- Takes the drive from a servo motor to the shaft that turns a robot's tool.
- Datum: the motor's mounting face, measured along its shaft.
- Motor shaft: 16 mm, shoulder at 27 mm, end at 64 mm with an M5 thread. Its key is 5 mm wide, from 33 to 61 mm.
- Driven gear: module 1.5, 40 teeth, 20° pressure angle, axis 54 mm away, from 28 to 41 mm.
- On the driven gear's axis another gear, 72 mm across, turns from 51 to 64 mm. It must not be touched.
- The motor goes in with this piece on it, through a 56 mm bore.
- Peak 5.6 N m, 3,000 rpm, in grease.
- 400 a year.

Module 1.5 and 54 mm between the axes make 72 teeth in all, so 32 are left for the pinion. Its tip circle is 51 mm and passes the 56 mm bore with 2.5 mm all round.

The teeth are 15 mm wide, from 27 to 42 mm, and cover the driven gear by 1 mm at each end. At peak they carry 5.6 / 0.024 = 233 N. I use 16MnCr5, hobbed and hardened for wear, and ground in the bore.

The key lies mostly beyond the teeth, so a hub carries on to 65 mm. There it passes the 72 mm gear. At 30 mm in diameter it clears that gear by 54 − 36 − 15 = 3 mm, and still has 4.8 mm of metal over the keyway.

The hub ends 1 mm past the shaft. A washer and an M5 screw can therefore pull the pinion hard against the shoulder.

CAD program (CadQuery, mm):

```python
"""Flange pinion."""

import math
import cadquery as cq

LEAD = 0.4  # lead-in chamfer
KEYS = {16: (5, 5, 3)}  # DIN 6885: width, height, depth in the shaft

MODULE, TEETH = 1.5, 32
TIP = MODULE * (TEETH + 2)
Z0, Z1, END = 27, 42, 65
HUB, BORE = 30, 16


def polar(r, angle):
    return r * math.cos(math.radians(angle)), r * math.sin(math.radians(angle))


BACKLASH = 0.1


def tooth_gap(module, teeth):
    """Points (radius, half angle in degrees) up one flank of an involute gap of 20 degrees."""
    r = module * teeth / 2
    base, root, tip = r * math.cos(math.radians(20)), r - 1.25 * module, r + 1.1 * module

    def involute(radius):
        angle = math.acos(min(base / radius, 1))
        return math.tan(angle) - angle
    low = max(base, root + 0.1)
    radii = [root, *(low + (tip - low) * f for f in (0, 0.12, 0.4, 0.7, 1))]
    return [(q, math.degrees((math.pi * module / 2 + BACKLASH) / 2 / r - involute(r) + involute(q))) for q in radii]


def cut_teeth(body, module, teeth, z0, z1):
    """Spur teeth, one of them on +x."""
    left, right = ([polar(r, side * a) for r, a in tooth_gap(module, teeth)] for side in (1, -1))
    gap = (
        cq.Workplane("XY", origin=(0, 0, z0))
        .moveTo(*left[1])
        .lineTo(*left[0])
        .lineTo(*right[0])
        .lineTo(*right[1])
        .spline(right[2:], includeCurrent=True)
        .lineTo(*left[-1])
        .spline(left[-2:0:-1], includeCurrent=True)
        .close()
        .extrude(z1 - z0)
        .val()
    )
    gaps = (
        cq.Workplane("XY")
        .polarArray(0, 180 / teeth, 360, teeth)
        .eachpoint(lambda loc: gap.moved(loc))
    )
    return body.cut(gaps)


def keyway_top(d):
    _, high, deep = KEYS[d]
    return d / 2 - deep + high + 0.2


def cut_keyway(body, d, z0, z1):
    keyway = cq.Workplane("XY", origin=(0, 0, z0)).box(
        keyway_top(d), KEYS[d][0], z1 - z0, centered=(False, True, False)
    )
    return body.cut(keyway)


# half section (r, z), the ends are chamfered
gear = (
    cq.Workplane("XZ")
    .polyline([
        (TIP / 2 - LEAD, Z0),
        (TIP / 2, Z0 + LEAD),
        (TIP / 2, Z1),
        (HUB / 2, Z1),
        (HUB / 2, END - LEAD),
        (HUB / 2 - LEAD, END),
        (BORE / 2 + LEAD, END),
        (BORE / 2, END - LEAD),
        (BORE / 2, Z0 + LEAD),
        (BORE / 2 + LEAD, Z0),
    ])
    .close()
    .revolve(360, (0, 0, 0), (0, 1, 0))
)
gear = cut_keyway(gear, BORE, Z0, END)
gear = cut_teeth(gear, MODULE, TEETH, Z0, Z1)

result = gear
```
